This piece sits on the lower end of a gripper's guide rod, 7.99 mm across with an axial M3 thread, and takes the pull of a connecting rod beside it. From the centre of the guide rod's end, the connecting rod's pin lies 10.5 mm to the side and 8 mm up; the connecting rod is 5 mm thick with a 4.4 mm end radius, leans 17 to 28 degrees, pulls with up to 214 N and turns on a 4.5 mm sleeve, 10.8 mm long with a 6.5 x 0.6 mm flange, held by an M3 screw and locknut. A crank arm passes 7.5 mm from the axis along the pin's direction, its edge never nearer than 5 mm to the pin's centre line, two 4.6 mm standoffs stand 14 mm away on the opposite side, 14 mm to each side of the axis, and a 15 mm bush comes down to 12.5 mm above the rod's end; 200 are made a year.

The pull is off the axis: about 203 N x 10.5 mm = 2.1 N m tries to twist the foot off the rod. A deep seat resists that best, and the bush allows 12.5 mm. I take 11 mm, with a 2.4 mm floor through which a screw holds the rod.

Beside the seat is a fork for the connecting rod. Its slot is 5.4 mm wide, and its cheeks bear on the sleeve over 4.8 mm in all: 214 / (4.5 x 4.8) = 10 MPa. The locknut clamps the sleeve, so the cheeks aren't squeezed. The eye stands higher than the seat's rim, and a 15.6 mm round cut lets it pass beside the bush.

The back stops 7 mm from the axis, 0.5 mm short of the crank arm. The 4 mm locknut stands out past that, to 9.4 mm, but its corners reach only 3.2 mm from the pin's centre line and pass the arm's edge by 1.8 mm. PETG is printed solid on the underside, and the flank under the eye slopes at 45 degrees to need no support. Seat and cheeks are drilled to size, the seat with a flat-ended drill: an ordinary 8 mm drill's point is 2.4 mm long and would cut the floor to a cone, with only 1 mm left round the screw's hole.

CAD program (OpenSCAD, mm):

```openscad
// Foot. z = 0 is the floor of the guide rod's seat; the fork's pin lies along x.

$fn = 96;
eps = 0.01;

PIVOT_HOLE = 3.2;
NUT_POCKET = 5.7;
LEAD_IN = 0.4;
CONROD_L = 13;
CONROD_R = 4.4;
CONROD_T = 5;
CONROD_HOLE = 4.6;
CONROD_LEAD = 0.3;
CONROD_PLAY = 0.2;
FOOT_SLEEVE_L = 10.8;
FOOT_FLANGE_D = 6.5;
FOOT_FLANGE_T = 0.6;
CONROD_GAP = CONROD_T + 2 * CONROD_PLAY;
ROD_SEAT = 8.05;
FOOT_SEAT_L = 11;
FOOT_FLOOR = 2.4;
FOOT_BACK = -7;
FOOT_NOSE_R = 10;
FOOT_NOSE_AT = [3, 3];
FOOT_BEVEL = 2;
FOOT_EYE_Y = 10.5;
FOOT_EYE_Z = 8;
FOOT_EYE_R = 5;
FOOT_EYE_TO = 9;
FOOT_RELIEF = 0.3;
FOOT_RELIEF_LEAN = 12;
FOOT_LANDING_D = 15.6;

nose_x = FOOT_NOSE_AT[0];
nose_y = FOOT_NOSE_AT[1];
front = nose_y - FOOT_NOSE_R;
rear = FOOT_EYE_Y + 2 * FOOT_EYE_R;
height = FOOT_FLOOR + FOOT_EYE_Z + 2 * FOOT_EYE_R;

// Puts a profile's x along y, its y along z, and its z along x.
module along_x() {
    rotate([90, 0, 90]) children();
}

module at_eye(x = 0) {
    translate([x, FOOT_EYE_Y, FOOT_EYE_Z]) along_x() children();
}

// Bevelled round the nose and along the front.
module block() {
    hull()
        for (x = [2 * FOOT_BACK, nose_x])
            translate([x, nose_y, -FOOT_FLOOR]) {
                cylinder(r1 = FOOT_NOSE_R - FOOT_BEVEL, r2 = FOOT_NOSE_R, h = FOOT_BEVEL);
                translate([0, 0, FOOT_BEVEL])
                    cylinder(r = FOOT_NOSE_R, h = height - FOOT_BEVEL);
            }
    translate([2 * FOOT_BACK, nose_y, -FOOT_FLOOR])
        cube([FOOT_EYE_TO - 2 * FOOT_BACK, rear - nose_y, height]);
}

// the eye, on a 45 degree flank that prints without support
module side() {
    flank = [FOOT_EYE_Y + FOOT_EYE_R * cos(45), FOOT_EYE_Z - FOOT_EYE_R * sin(45)];
    polygon([
        [2 * front, -FOOT_FLOOR],
        [flank[0] - flank[1] - FOOT_FLOOR, -FOOT_FLOOR],
        flank,
        [FOOT_EYE_Y, FOOT_SEAT_L],
        [2 * front, FOOT_SEAT_L]
    ]);
    translate([FOOT_EYE_Y, FOOT_EYE_Z]) circle(FOOT_EYE_R);
}

// the fork's slot
module slot() {
    room = CONROD_R + FOOT_RELIEF;
    circle(room);
    translate([-room, 0]) square(2 * room);
    rotate(FOOT_RELIEF_LEAN) translate([-room, -CONROD_L]) square(CONROD_L);
    translate([0, -CONROD_L / 2]) square(CONROD_L);
}

// A 45 degree wedge that breaks both edges of the slot.
module lead_profile() {
    tip = FOOT_EYE_R - CONROD_LEAD - CONROD_GAP / 2;
    reach = FOOT_EYE_R + CONROD_LEAD;
    polygon([[tip, 0], [reach, tip - reach], [reach, reach - tip]]);
}

// Round the eye, then straight down the flank.
module mouth() {
    intersection() {
        linear_extrude(2 * CONROD_GAP, center = true) slot();
        rotate(-45) {
            rotate_extrude(angle = 180) lead_profile();
            translate([0, eps, 0]) rotate([90, 0, 0])
                linear_extrude(CONROD_L) lead_profile();
        }
    }
}

module rod_seat() {
    rotate_extrude()
        polygon([
            [0, 0],
            [ROD_SEAT / 2, 0],
            [ROD_SEAT / 2, FOOT_SEAT_L - LEAD_IN],
            [ROD_SEAT / 2 + LEAD_IN, FOOT_SEAT_L],
            [FOOT_LANDING_D / 2, FOOT_SEAT_L],  // it lands flat on the linear bush
            [FOOT_LANDING_D / 2, FOOT_SEAT_L + FOOT_EYE_R],
            [0, FOOT_SEAT_L + FOOT_EYE_R]
        ]);
}

module foot() {
    difference() {
        intersection() {
            block();
            translate([FOOT_BACK, 0, 0]) along_x()
                linear_extrude(3 * FOOT_NOSE_R) side();
        }

        at_eye() {
            linear_extrude(CONROD_GAP, center = true) slot();
            mouth();
        }

        rod_seat();
        translate([0, 0, -FOOT_FLOOR - 1])
            cylinder(d = PIVOT_HOLE, h = FOOT_FLOOR + 2);

        // the pin's sleeve, its flange and its nut
        at_eye(FOOT_BACK - 1)
            cylinder(d = CONROD_HOLE, h = nose_x + FOOT_NOSE_R - FOOT_BACK + 2);
        at_eye(FOOT_SLEEVE_L / 2 - FOOT_FLANGE_T)
            cylinder(r = FOOT_FLANGE_D / 2 + 0.1, h = nose_x + FOOT_NOSE_R);
        at_eye(FOOT_BACK - 1)
            cylinder(d = NUT_POCKET / cos(30), h = 1 - FOOT_BACK - FOOT_SLEEVE_L / 2, $fn = 6);
    }
}

foot();
```
